Samples in our vacuum bell are prodded with this fine probe, on the end of a hand-moved stick.

It fits a holder with a 2.1 mm bore made for 2 mm shanks. The bore runs 15 mm up from the holder's lower face to a stop, with an M3 set screw 6.5 mm up. The tip must stand 35 mm below that face.

Loads at the tip:
- 18 N along the axis, pushed down on something hard.
- 21 N sideways, from 5 N at the handle, 382 mm from the pivot, with the tip held 90 mm from it. Above that it may bend and is then replaced.

At full tilt a straight probe passes only 2 mm from the glass, so it must stay straight. It sees 0.1 mbar at room temperature. One per bell, 50 a year.

Bending decides the material. With the shank fixed at 2 mm, 21 N at the tip gives 21 × 35 / 0.785 mm³ = 940 MPa where the needle leaves the holder. Annealed 304 would bend at about a quarter of that. Aged 17-4PH yields near 1,170 MPa, so it springs back.

Straight wire is faced and pointed in a lathe collet, then aged, so the cutting is done before it is hard. It is passivated, not plated.

The length is 50 mm: 15 mm up to the stop and 35 mm free. The shank is plain, so the needle can go in at any angle.

The point tapers over only 4 mm, which keeps the full diameter along nearly all the free length. It ends in a flat 0.4 mm across. Under 18 N that flat sees 18 / 0.126 mm² = 143 MPa. A 0.1 mm flat would see about 2,300 MPa and be crushed.

The part in build123d (millimetres):

```python
"""Needle, point down: z = 0 is the flat of the point, and the holder's lower face comes at z = 35."""

from build123d import *

NEEDLE_D = 2
NEEDLE_L = 50
POINT_D = 0.4
POINT_L = 4


def disc(d, z0, z1, mode=Mode.ADD):
    with Locations((0, 0, (z0 + z1) / 2)):
        Cylinder(d / 2, z1 - z0, mode=mode)


def taper(d0, d1, z0, z1, mode=Mode.ADD):
    with Locations((0, 0, (z0 + z1) / 2)):
        Cone(d0 / 2, d1 / 2, z1 - z0, mode=mode)


with BuildPart() as needle:
    taper(POINT_D, NEEDLE_D, 0, POINT_L)
    disc(NEEDLE_D, POINT_L, NEEDLE_L)

result = needle.part
```
